Each end of a cutting gantry's truck has an open nose with a wheel inside. It needs a removable cover against sparks and fingers. One design should serve both ends.

Datum: the nose's centre line, the truck's middle, and the base plate's underside.
- The nose is 220 mm wide and ends at 500 mm, with 20 mm corner radii. Side walls cover it up to 321 mm.
- Plates 10 mm thick lie at heights 0 to 10 and 229 to 239. Their side edges have M5 threads at 400 mm, at heights 5 and 234.
- A rail wiper with buffer stands on the end face, 90 mm wide, up to height 16. Its middle is 10 mm to the left at one end and 10 mm to the right at the other.
- The cover may stand out 20 mm beyond the end face, or it meets the rail stop.
- 60 a year.

A single U of 2 mm DC01 wraps the nose from one side wall round to the other. Its inside is 220 mm wide with 20 mm radii, so it lies against both plates and needs no frame. It stands 2 mm proud and is 239 mm high, level with the upper plate.

At the bottom of the front a notch lets the wiper through. It is 120 mm wide and 19 mm high. The wiper reaches 55 mm from the centre line on its worse side, so 5 mm stays clear there and 3 mm above. Because the notch is central, the same cover fits both ends. But on its other side the wiper reaches only 35 mm, so the notch alone leaves a hole 25 mm wide and 9 mm high above the base plate, and sparks can get in. The truck's designer is therefore asked for a 10 x 10 mm bar, 130 mm long, at each end: welded on top of the base plate behind the notch, central and flush with the end face. The cover's front lies against this bar, which reaches 1 mm above the notch and 5 mm past it on each side, and so closes the hole at both ends. The truck still lacks these bars, and until they are welded on, sparks can get in. The model below shows only the cover.

Four 5.5 mm holes, two a side, meet the threads in the plates' edges. The screws go in from the sides, so the buffer stays on when the cover comes off.

The blank is laser-cut, the two large bends are formed on a press brake with a round-nosed punch, and the cover is powder-coated.

The model, in FreeCAD:

```python
"""Nose cover."""

import FreeCAD as App
import Part
from FreeCAD import Vector

CLEAR = {3: 3.4, 4: 4.5, 5: 5.5, 6: 6.6, 8: 9, 10: 11, 12: 13.5}  # ISO 273 medium
THIN = 2


def grid(first, second):
    return [(a, b) for a in first for b in second]


TRUCK_END = 500
TRUCK_OUT = -120
TRUCK_IN = 100
NOSE_R = 20
TRUCK_W = TRUCK_IN - TRUCK_OUT
NOSE_X, NOSE_TOP, NOSE_SCREWS = 321, 239, grid([400], (5, 234))
SCRAPER_W = 90


def holes(shape, places, d):
    """Drill through the whole width, along Y, at each (x, z)."""
    drills = [Part.makeCylinder(d / 2, 2 * TRUCK_W, Vector(a, -TRUCK_W, b), Vector(0, 1, 0)) for a, b in places]
    return shape.cut(drills)


def window(shape, level, width, height, radius, reach=20):
    """Cut a rounded opening, centred on y = z = 0, through the wall at x = level."""
    tool = Part.makeBox(2 * reach, width, height, Vector(level - reach, -width / 2, -height / 2))
    corners = [e for e in tool.Edges if abs(e.CenterOfMass.x - level) < 1e-3
               and abs(abs(e.CenterOfMass.y) - width / 2) < 1e-3
               and abs(abs(e.CenterOfMass.z) - height / 2) < 1e-3]
    return shape.cut(tool.makeFillet(radius, corners))


def block(x, y, radius):
    """A block from NOSE_X to x, y to each side, with its two front uprights rounded."""
    box = Part.makeBox(x - NOSE_X, 2 * y, NOSE_TOP, Vector(NOSE_X, -y, 0))
    uprights = [e for e in box.Edges if abs(e.CenterOfMass.x - x) < 1e-3
                and abs(abs(e.CenterOfMass.y) - y) < 1e-3]
    return box.makeFillet(radius, uprights)


y, x = TRUCK_W / 2 + THIN, TRUCK_END + THIN
part = block(x, y, NOSE_R + THIN).cut(block(x - THIN, y - THIN, NOSE_R))
part = window(part, x, SCRAPER_W + 30, 38, 3)  # what the wiper leaves open still needs a bar on the truck's base plate
part = holes(part, NOSE_SCREWS, CLEAR[5])

result = part.removeSplitter()
Part.show(result)
```
